A robot vacuum steers home by its dock's infrared beacon, and this part lets that light through the rear top edge of the white housing to a receiver inside, which should stay out of sight. Measured from the robot's vertical axis and the floor, the housing has a slot 6 mm wide that starts 166 mm behind the axis, runs out through the rear skirt, and reaches from 72 mm up to the deck at 80.5. The skirt is 2.5 mm thick, its outside lies at 174 mm and leans 1 degree, and its top edge has a radius of 5. The receiver is 10 mm wide, ends 170 mm behind the axis and stands 67 to 76 mm high. The window carries no load beyond household knocks; 300,000 are needed a year.

The slot cuts through both deck and skirt, so the window is a corner piece that continues both surfaces: the same 5 mm edge radius, nearly the same lean and walls of about 2.5 mm. Dark PC passes infrared, hides the receiver and takes knocks. At this volume it is injection moulded.

It is 5.7 mm wide, which leaves 0.15 mm a side at the top of the 6 mm slot for glue. The mould parts in the middle of the width, and both halves taper away from there.

A gate mark on a visible face would show, and on a side it would jam in the slot. So a lip 1.1 mm thick hangs 1.5 mm down behind the skirt and takes the gate on its free edge. The lip ends 0.35 mm short of the receiver. A slope joins it to the wall above.

CAD program (CadQuery, mm):

```python
"""Dock window. Infrared-clear corner in the rear edge; z runs across the robot."""

import math
import cadquery as cq

RADIUS = 175
DECK = 80.5
WALL = 2.5
DRAFT = 0.6
SKIN_DRAFT = 1
EDGE_R = 5
BASE = 20.5
CEILING = DECK - WALL
DOCK_EYE = (6, 166, 72)  # rear window: width, front end, bottom
DOCK_LIP = (1.1, 1.5)  # its lip behind the skirt, which takes the gate: thickness and drop


def lean(height, angle=SKIN_DRAFT):
    return height * math.tan(math.radians(angle))


w, front, foot = DOCK_EYE
rear = RADIUS - lean(DECK - BASE)
inside, (t, drop) = rear - WALL, DOCK_LIP
slope = math.atan2(0.1, DECK - foot)  # the rear face leans out toward its foot
edge_x = rear - EDGE_R * (1 - math.sin(slope)) / math.cos(slope)  # centre of the rounded rear edge
edge_y = DECK - EDGE_R


def section(z, d=0):
    """The window's outline at height z, with every side moved into the material by d."""
    r = EDGE_R - d
    chamfer_y = foot + d - d * math.sqrt(2)
    return (
        cq.Workplane("XY", origin=(0, 0, z))
        .moveTo(front + 0.15 + d, DECK - d)
        .lineTo(edge_x, DECK - d)
        .tangentArcPoint((edge_x + r * math.cos(slope), edge_y + r * math.sin(slope)), relative=False)
        .lineTo(rear + (DECK - foot - d) * math.tan(slope) - d / math.cos(slope), foot + d)
        .lineTo(inside - d, foot + d)
        # lip
        .lineTo(inside - d, foot - drop + d)
        .lineTo(inside - t + d, foot - drop + d)
        .lineTo(inside - t + d, chamfer_y)
        .lineTo(inside + d, chamfer_y + t)
        # inner faces
        .lineTo(inside + d, CEILING - (EDGE_R - WALL))
        .tangentArcPoint((inside - (EDGE_R - WALL), CEILING + d), relative=False)
        .lineTo(front + 0.15 + d, CEILING + d)
        .close()
        .val()
    )


half = w / 2 - 0.15
side = cq.Solid.makeLoft([section(0), section(half, lean(half, DRAFT))], True)

result = cq.Workplane(obj=side).mirror("XY", union=True)
```
